Just above the gripper of a 50 kg robot, one part has to tie two guide rods to the turning tool shaft, so that all three move as one. 300 a year.

Measure from the shaft's axis and from the shoulder on the shaft where it steps from 40 mm down to 35.
- Bearing 6007, 35 × 62 × 14, pushed up against that shoulder. A 44 mm collar under it ends 20 mm below the shoulder and should just show.
- Rods: 16 mm, 85 behind the axis and 73 to each side. They end 2 mm below the shoulder and have M8 threads in their ends.
- Above, a nut housing comes down to 30 mm over the shoulder at the top of the stroke, and the lift can overrun by 15.

The shaft's weight and load hang from bearings higher up and must stay there. Swinging pulls the tool sideways with 1,555 N. It is open to view and knocks.

Three round seats in one plane call for a plate: 6061, milled and anodised dark.

It is 24 mm thick. The rods enter 8 mm from above. Below them the M8 screws have 16 mm, of which 9 hide the heads and 7 carry the clamp. The underside lies 18 mm below the shoulder, so the collar shows by 2.

The bearing slides into a 62 mm seat from below and keeps 0.5 mm to its floor. It can therefore guide the shaft sideways but take no weight, which stays with the upper bearings. Above it a 42 mm hole clears the shaft by 1 mm, and a shallow relief keeps the inner ring from rubbing.

The outline is a rounded triangle. A 40 mm nose leaves 9 mm of wall round the bearing, and the rear is 180 mm wide, with 9 mm outside each rod. The flanks run straight between them, because metal outside that line would only add moving mass.

CAD program (CadQuery, mm):

```python
"""Tie plate. The origin is on the shaft's axis at the plate's underside, 18 mm below the shaft's shoulder; x runs back toward the rods, z up."""

import math
import cadquery as cq

CLEAR = {3: 3.4, 4: 4.5, 5: 5.5, 6: 6.6, 8: 9, 10: 11}
LEAD_IN = 0.6


def polar(r, degrees, at=(0, 0)):
    return at[0] + r * math.cos(math.radians(degrees)), at[1] + r * math.sin(math.radians(degrees))


def pair(x, y):
    return [(x, -y), (x, y)]


SHAFT_D = 40
TIE_T = 24
TIE_R = 40
TIE_W = 90
TIE_CORNER = 60
TIE_BACK = 104
ROD_X, ROD_Y, ROD_D = 85, 73, 16
RODS = pair(ROD_X, ROD_Y)
B6007 = (35, 62, 14)
TIE_SEAT_R, TIE_SEAT_FLOOR = B6007[1] / 2, TIE_T - 5.5
TIE_PASS_R = (SHAFT_D + 2) / 2
TIE_RELIEF_R, TIE_RELIEF_FLOOR = 55 / 2, TIE_SEAT_FLOOR + 1
ROD_SEAT_DEPTH = 8
HEAD_D, HEAD_DEPTH = 15, 9


def wedge_plan(nose_r, corners):
    """A round nose on the origin, with straight flanks that run to `corners` and their mirror images."""
    x, y = corners[0]
    touch = polar(nose_r, math.degrees(math.atan2(y, x) + math.acos(nose_r / math.hypot(x, y))))
    return (
        cq.Workplane("XY")
        .polyline([touch, *corners, *[(x, -y) for x, y in corners[::-1]], (touch[0], -touch[1])])
        .threePointArc((-nose_r, 0), touch)
        .close()
    )


plate = (
    wedge_plan(TIE_R, [(TIE_CORNER, TIE_W), (TIE_BACK, TIE_W)])
    .extrude(TIE_T)
    .edges("|Z")
    .edges(">Y or <Y")
    .fillet(2)
)

# Bearing seat with its lead-in, relief and shaft passage
shaft_bore = (
    cq.Workplane("XZ")
    .polyline([
        (0, 0),
        (TIE_SEAT_R + LEAD_IN, 0),
        (TIE_SEAT_R, LEAD_IN),
        (TIE_SEAT_R, TIE_SEAT_FLOOR),
        (TIE_RELIEF_R, TIE_SEAT_FLOOR),
        (TIE_RELIEF_R, TIE_RELIEF_FLOOR),
        (TIE_PASS_R, TIE_RELIEF_FLOOR),
        (TIE_PASS_R, TIE_T),
        (0, TIE_T),
    ])
    .close()
    .revolve(360, (0, 0), (0, 1))
)

# Rod seats from above, screw holes counterbored from below
rod_seats = (
    cq.Workplane("XY", origin=(0, 0, TIE_T - ROD_SEAT_DEPTH))
    .pushPoints(RODS)
    .circle(ROD_D / 2)
    .extrude(ROD_SEAT_DEPTH)
)
screw_holes = cq.Workplane("XY").pushPoints(RODS).circle(CLEAR[8] / 2).extrude(TIE_T)
screw_heads = cq.Workplane("XY").pushPoints(RODS).circle(HEAD_D / 2).extrude(HEAD_DEPTH)

plate = plate.cut(shaft_bore).cut(rod_seats).cut(screw_holes).cut(screw_heads)

# Lead-ins of the rod seats
plate = (
    plate.faces(">Z")
    .edges("%CIRCLE")
    .filter(lambda e: abs(e.radius() - ROD_D / 2) < 0.01)
    .chamfer(LEAD_IN)
)

result = plate
```
